- Closes the rear of a drone's dry housing. All leads pass through it, and it takes the tether's pull.
- Datum: the housing tube's end face, on its axis.
- Tube: 90 mm outside; bore 85.2 mm for the first 8 mm, then 84.5 mm to 19.5 mm. Four countersunk M3 holes, 4.5 mm from the end, at 45° to the vertical.
- Tether stem on the axis: 14 mm sealed pilot 4 mm long, then M12 x 1 for 7 mm; 19 mm shoulder.
- Ten fittings, freely arranged: M8 x 1, thread 11 mm long, 13 mm flange, turned by a 10 mm socket spanner.
- Inside, a tray on two M3 screws, 23 mm apart on the level centre line.
- Outside, a stop 3.3 mm beyond the tube. At the bottom a key 11.6 mm wide reaches in to 38.5 mm from the axis.
- 10 bar of sea water; 800 N aft on the stem. 4,000 a year.

Pressure and pull both land on the floor, but the threads decide its thickness: pilot plus thread, and the fittings too, need 11 mm. A solid floor would see 1.24 x 1 MPa x (38 / 11)² = 15 MPa. The ten ports take 47% of their circle, so it is nearer 28 MPa, still low for 6061.

The ports lie on a 27 mm radius, 16.7 mm apart. That leaves 3.7 mm between flanges for the spanner and keeps them clear of stem and key. The tray's blind holes stop 2.2 mm short of the water.

Two O-rings of 2 mm cord sit in grooves 1.6 mm deep to the bore, a squeeze of 20%. A 3 mm flange rests on the tube, so water pressure closes the joint, and the M3 screws retain it at the surface. A keyway 12 mm wide in the flange clocks the housing. The cap is turned from both sides, milled for ports and keyway, and hard anodised.

The model, in CadQuery:

```python
"""Rear cap."""

import math
import cadquery as cq

TUBE_D = 90
SEAL_BORE, MOUTH_BORE, MOUTH_L, SPIGOT_L, FLANGE_T = 84.5, 85.2, 8, 19, 3
GROOVE_D, GROOVE_W, GROOVE_Z = 81.3, 2.65, (10, 14.4)  # for O-rings 81 x 2
CAP_BORE, REAR_FLOOR, TUBE_SCREW_Z, TUBE_SCREW_ANGLES = 76, 11, 4.5, (45, 135, 225, 315)
PORT_R, PORT_ANGLES = 27, range(18, 360, 36)
KEYWAY = (12, 36, 2.5)  # clocks the housing in the shell: width, radius of its inner end, corners
PILOT_D = 14
PILOT_L = 4
TRAY_SCREW_X = 11.5
SIDES = (1, -1)


def sind(a):
    return math.sin(math.radians(a))


def cosd(a):
    return math.cos(math.radians(a))


def tand(a):
    return math.tan(math.radians(a))


def radial(angle, radius, z):
    """A plane on a cylinder about Z, facing outward."""
    return cq.Plane((radius * cosd(angle), radius * sind(angle), z), (0, 0, 1), (cosd(angle), sind(angle), 0))


def turned(points):
    """A profile of (radius, height), revolved about Z."""
    return cq.Workplane("XZ").polyline(points).close().revolve(360, (0, 0), (0, 1))


def drilled(d, depth, tap, tap_depth, plane):
    """A blind hole against a plane's normal, with the drill's point and its thread."""
    hole = turned([(0, 1), (tap / 2, 1), (tap / 2, -tap_depth), (d / 2, -tap_depth), (d / 2, -depth), (0, -depth - d / 2 * tand(31))])
    return cq.Workplane(obj=hole.val().moved(cq.Location(plane)))


CAP_TAP = (2.5, 5.5, 3, 4.6)  # drill, its depth, thread, its depth

PLUG_R = MOUTH_BORE / 2 - 0.05


def spigot_profile():
    """Flange, screw land and two O-ring grooves of a cap; z = 0 on the tube's end."""
    seal, rim = SEAL_BORE / 2 - 0.05, TUBE_D / 2
    grooves = [p for z in GROOVE_Z for p in ((seal, z), (GROOVE_D / 2, z), (GROOVE_D / 2, z + GROOVE_W), (seal, z + GROOVE_W))]
    return [
        (rim - 0.5, -FLANGE_T),
        (rim, 0.5 - FLANGE_T),
        (rim, 0),
        (PLUG_R, 0),
        (PLUG_R, MOUTH_L - 0.5),
        (seal, MOUTH_L),
        *grooves,
        (seal, SPIGOT_L - 1),
        (seal - 0.5, SPIGOT_L),
    ]


floor = REAR_FLOOR - FLANGE_T
inside = [
    (PILOT_D / 2 + 0.4, -FLANGE_T),
    (PILOT_D / 2, 0.8 - FLANGE_T),
    (PILOT_D / 2, PILOT_L - FLANGE_T),
    (6, PILOT_L - FLANGE_T),
    (6, floor),
    (CAP_BORE / 2, floor),
    (CAP_BORE / 2, SPIGOT_L - 0.5),
    (CAP_BORE / 2 + 0.5, SPIGOT_L),
]

TRAY_TAP = (2.5, 8, 3, 6.8)

ports = (
    cq.Workplane("XY", origin=(0, 0, -FLANGE_T))
    .polarArray(PORT_R, PORT_ANGLES[0], 360, len(PORT_ANGLES))
    .circle(4)  # M8 x 1
    .extrude(SPIGOT_L)
)
keyway = (
    cq.Workplane("XY", origin=(0, -KEYWAY[1] - KEYWAY[0], -FLANGE_T))
    .box(KEYWAY[0], 2 * KEYWAY[0], FLANGE_T, centered=(True, True, False))
    .edges("|Z")
    .fillet(KEYWAY[2])
)

part = turned([*spigot_profile(), *reversed(inside)]).cut(ports).cut(keyway)
for way in SIDES:
    part = part.cut(drilled(*TRAY_TAP, cq.Plane((way * TRAY_SCREW_X, 0, floor))))
for angle in TUBE_SCREW_ANGLES:
    part = part.cut(drilled(*CAP_TAP, radial(angle, PLUG_R, TUBE_SCREW_Z)))

result = part
```
